A door in a milling machine's sheet-steel side carries a 5 litre coolant tank and swings out for filling. This part takes the door's weight off the thin wall. Datum: the wall's inner face, the door's upright hinge axis, the floor.
- The wall is 2 mm steel, plain on the inside from the floor end up to a flange at a height of 794 mm.
- Two hinges are welded to the wall, with their lower ends 160 and 278 mm up. Each has a neck whose front face is 24 mm in front of the axis. From there a pad 4 mm thick and 13 mm high runs forward along the wall.
- A rail of the stand runs past, its face 40 mm inward, between heights of 62 and 122 mm.
- The open door pulls with 22 N m, outward at the top.
- It stays hidden, and 300 are made a year.

A 100 mm wide strip of the bare wall has a section modulus of 67 mm³. At 22 N m that is 330 MPa, and the sheet would bend. A bar on edge behind it is the simplest cure, so I cut one from 6 mm mild steel by laser and stitch-weld it to the wall and both hinge necks.

It is 39 mm deep. Where the hinge pads pass, notches 4.2 mm deep leave 34.8 mm, and the stress there is 22,000 / (6 x 34.8² / 6) = 18 MPa.

The depth also brings its inner edge to within 1 mm of the stand's rail. Under the open door the foot swings inward and leans on that rail, so the stand takes part of the load. The post therefore starts at 62 mm, level with the rail's lower edge, and runs up to 740 mm to spread the rest over a long line of wall. The notches have 0.2 mm of play round each pad.

The part in CadQuery (millimetres):

```python
"""Hinge post. Stitch-welded on edge inside the wall, and to both hinges. Under the open door's weight its foot leans on the stand's long rail.

The origin is on the floor, in the middle of the machine's front. The wall's inner face is at x = 400.5, and the hinge axis at x = 392.5, y = 418."""

import cadquery as cq

HALF_WIDTH = 402.5
SHEET = 2
INSIDE = HALF_WIDTH - SHEET
DOOR_Y = (409, 848)
DOOR_AXIS = (HALF_WIDTH - 10, DOOR_Y[0] + 9)
DOOR_HINGE_Z = (160, 278)
HINGE_HEIGHT, HINGE_PAD, HINGE_NECK = 13, 4, 24  # the fixed leaf: its pad's thickness, and how far its neck stands in front of the pin
HINGE_POST, HINGE_POST_Z, NOTCH_PLAY = (39, 6), (62, 740), 0.2

(depth, thick), rear = HINGE_POST, DOOR_AXIS[1] - HINGE_NECK
post = (
    cq.Workplane("XY", origin=(INSIDE - depth, rear - thick, HINGE_POST_Z[0]))
    .box(depth, thick, HINGE_POST_Z[1] - HINGE_POST_Z[0], centered=False)
    .edges("|Y")
    .fillet(2)
)
for z in DOOR_HINGE_Z:
    notch = cq.Workplane("XY", origin=(INSIDE - HINGE_PAD - NOTCH_PLAY, rear - thick, z - NOTCH_PLAY)).box(
        HINGE_PAD + NOTCH_PLAY, thick, HINGE_HEIGHT + 2 * NOTCH_PLAY, centered=False
    )
    post = post.cut(notch)

result = post
```
